Mains-voltage parts stand close under the steel lid of a converter, and this part insulates the lid from them. It comes down with the lid when the case is closed.
- Datum (mm): x from the middle, y back from the front face, z up from the underside.
- Lid: underside z=40.4; left skirt's inner face x=-50.6, from the roof down to z=31.2.
- Left skirt's thread collars: 3.8 diameter, 1 high, at y=37, 159 and 270, z=36.
- Live parts: up to z=39.1. The foremost bare live metal is at y=43, z=38.9. Bare live metal needs 3 mm to bare steel.
- Left wall: another insulating film covers it up to z=30.2. The two must overlap by at least 5.
- Lid's right skirt: inner face x=50.6; the roof is flat up to x=49.8.
- The board ends at y=277.5.
- Flame-retardant, in air up to about 65 °C. 20,000 a year.

Only 1.3 mm lies between the tallest live part and the steel, so air alone can't insulate and a film must. Polycarbonate V0, 0.25 mm thick, leaves 1.05 free. It is die cut flat, folded once while warm and stuck to the lid.

The front edge lies at y = 39.5, 3.5 ahead of the foremost live metal. With 1.5 of height between that metal and the lid, the straight path to bare steel is √(3.5² + 1.5²) = 3.8 mm, above the 3 mm needed.

On the left the film turns down over the skirt and on to z = 24.2. It so laps the wall's film by 6 and leaves no open seam at the skirt's lower edge. Two holes of 4.6 let the collars at y = 159 and 270 through with 0.4 all round; the one at y = 37 ends 0.6 ahead of the film. The rear edge follows the board to y = 277.5.

The model, in CadQuery:

```python
"""Roof liner."""

import cadquery as cq

CASE_W = 105
CASE_H = 41.2
BASE_T, COVER_T = 1, 0.8  # each is bent over a radius of its own thickness
STEP_W = 4
SKIRT_H = 10
SKIRT_PLAY = 0.1
COVER_SCREW_Z = 36
RIGHT_SCREWS_Y = (37, 159)
LEFT_SCREWS_Y = (*RIGHT_SCREWS_Y, 270)
LINER_T = 0.25
LINER_LAP = 6
BOARD_FRONT = 39.5
BOARD_REAR = 277.5
HALF = CASE_W / 2
LIP_X = HALF - STEP_W
SKIRT_X = HALF - BASE_T - SKIRT_PLAY - COVER_T / 2
LINER_TOP = CASE_H - SKIRT_H - 1
LINER_BEND = 1
FLAP_X, CEILING = -SKIRT_X + COVER_T / 2 + LINER_T / 2, CASE_H - COVER_T - LINER_T
COLLAR_HOLE = 4.6
ROOF_LINER_FRONT = BOARD_FRONT  # it reaches past the foremost bare live metal by more than the 3 mm needed

OUTER_X = FLAP_X - LINER_T / 2
OUTER_BEND = LINER_BEND + LINER_T

# its flap comes down with the lid and laps the left wall's film
liner = (
    cq.Workplane("XZ", origin=(0, ROOF_LINER_FRONT, 0))
    # stuck to the roof and the left skirt
    .moveTo(OUTER_X, LINER_TOP - LINER_LAP)
    .lineTo(OUTER_X, CEILING + LINER_T - OUTER_BEND)
    .tangentArcPoint((OUTER_BEND, OUTER_BEND))
    .lineTo(LIP_X - 0.5, CEILING + LINER_T)
    .lineTo(LIP_X - 0.5, CEILING)
    .lineTo(OUTER_X + OUTER_BEND, CEILING)
    .tangentArcPoint((-LINER_BEND, -LINER_BEND))
    .lineTo(OUTER_X + LINER_T, LINER_TOP - LINER_LAP)
    .close()
    .extrude(ROOF_LINER_FRONT - BOARD_REAR)
)

collar_holes = (
    cq.Workplane("YZ", origin=(OUTER_X, 0, 0))
    .pushPoints([(y, COVER_SCREW_Z) for y in LEFT_SCREWS_Y if y > ROOF_LINER_FRONT])
    .circle(COLLAR_HOLE / 2)
    .extrude(LINER_T)
)

result = liner.cut(collar_holes)
```
